The camera cradle of a small quadcopter floats on rubber dampers, and two of them need something to stand on. This part is that floor.

Datum in mm: the part's underside is z = 0 and lies on the plastic guard; the craft's middle is x = 0 and its nose points to -y. The cage's two side walls sit on the part's top with lugs at x = 12.4 to 16.9, y = -71 to -60. M2 screws come up through guard and floor into the lugs at (±14.7, -64.5).

The dampers stand at (±4, -50.7). Each has a neck 3.0 across and 1.5 long, between a ball above and a head of 5.5 below; the guard has a recess for the heads. In a crash the video equipment pulls on the dampers with 11 N. Propeller inlets lie on both sides, so stay narrow toward the rear. Weight counts.

Two screws, two dampers and no height of its own: a flat sheet does it. The dampers' necks are 1.5 long, so the sheet is 1.5 thick and they fit without slack. It is 5052-H32, laser cut in one pass with all its holes.

The outline is a T. The front bar, 33.8 wide, lies under the walls' lugs and is clamped there by the M2 screws through 2.2 holes. Behind it the plate narrows to a tongue 17 wide that stays away from the inlets.

The tongue ends 4 behind the dampers' centres. That leaves 2.5 of metal behind each 3.0 hole, and the whole 5.5 head bears on the plate. The 11 N pull is small for such a section.

A window of 12 x 8 in the middle, where nothing is fixed, saves 0.4 g. Tumbling takes off the laser's edges, which would otherwise cut the rubber necks.

CAD program (CadQuery, mm):

```python
"""Floor plate."""

import cadquery as cq

SIDES = (1, -1)
M2_CLEAR = 2.2
CAGE_FOOT = (14.7, -64.5)
SHOULDER_X = 16.9
LUG_Y = (-71, -60)
DAMPER = dict(d=5.5, ball=3, neck_d=3, neck=1.5, head=1, bore=1)
FLOOR_T, FLOOR_DAMPER = 1.5, (4, -50.7)
FLOOR = [(SHOULDER_X, LUG_Y[0] + 1), (SHOULDER_X, LUG_Y[1] - 1), (8.5, -55), (8.5, -46.7)]
FLOOR_WINDOW = (0, -60.5, 12, 8)


def both(half):
    """The points of one side, then their mirror images."""
    return list(half) + [(-x, y) for x, y in reversed(half)]


def pair(point):
    return [(side * point[0], point[1]) for side in SIDES]


window = (
    cq.Workplane("XY")
    .center(*FLOOR_WINDOW[:2])
    .rect(*FLOOR_WINDOW[2:])
    .extrude(FLOOR_T)
    .edges("|Z")
    .fillet(2)
)

floor = (
    cq.Workplane("XY")
    .polyline(both(FLOOR))
    .close()
    .extrude(FLOOR_T)
    .edges("|Z exc (<X or >X)")
    .fillet(2)
    .edges("|Z and (<X or >X)")
    .fillet(1)
    .cut(window)
    .faces(">Z")
    .workplane(origin=(0, 0, 0))
    .pushPoints(pair(CAGE_FOOT))
    .hole(M2_CLEAR)
    .faces(">Z")
    .workplane(origin=(0, 0, 0))
    .pushPoints(pair(FLOOR_DAMPER))
    .hole(DAMPER["neck_d"])
)

result = floor
```
